Inside a small drone's battery pack, a protection board lies above a lithium pouch cell. Something must keep the board up against the ledges in the lid, stop it rattling, and still let the cell swell with age.

Measure from the cell's top face, y along the pack from the cell's middle. The board's underside is 1.3 mm up; it is 9 mm wide and runs from y -7.6 to 11.2. The cell's top is flat as far as y 8.8, where its sealed end begins. Two 1.3 mm leads rise at y 9.6. The cell may grow by 1 mm, which leaves 0.3 mm. Nothing hard or sharp may touch the pouch. One goes in each pack: 100,000 a year.

The gap shrinks from 1.3 to 0.3 mm over the cell's life, so the piece has to be soft through a long stroke. Foam does that; a moulded rib would press into the pouch.

At 2 mm thick it starts squeezed by 0.7 mm, enough to hold the board on its ledges from the first day. With the cell fully swollen it is down to 0.3 mm, so the foam must be a light grade, and its force at that point should be measured.

It is 8 mm wide, to stay under the 9 mm board, and 12 mm long, which spreads the pressure while stopping about 2 mm short of the leads. Corners of 1 mm radius are less likely to peel. It is die cut from self-adhesive strip and stuck to the cell before the board goes in.

The part in build123d (millimetres):

```python
"""Cell pad. The origin is the middle of its underside, which sticks to the cell's top face at y 0.9."""

from build123d import *

PAD_SIZE = (8, 12)
PAD_R = 1
PAD_T = 2

with BuildPart() as pad:
    with BuildSketch():
        RectangleRounded(*PAD_SIZE, PAD_R)
    extrude(amount=PAD_T)

result = pad.part
```
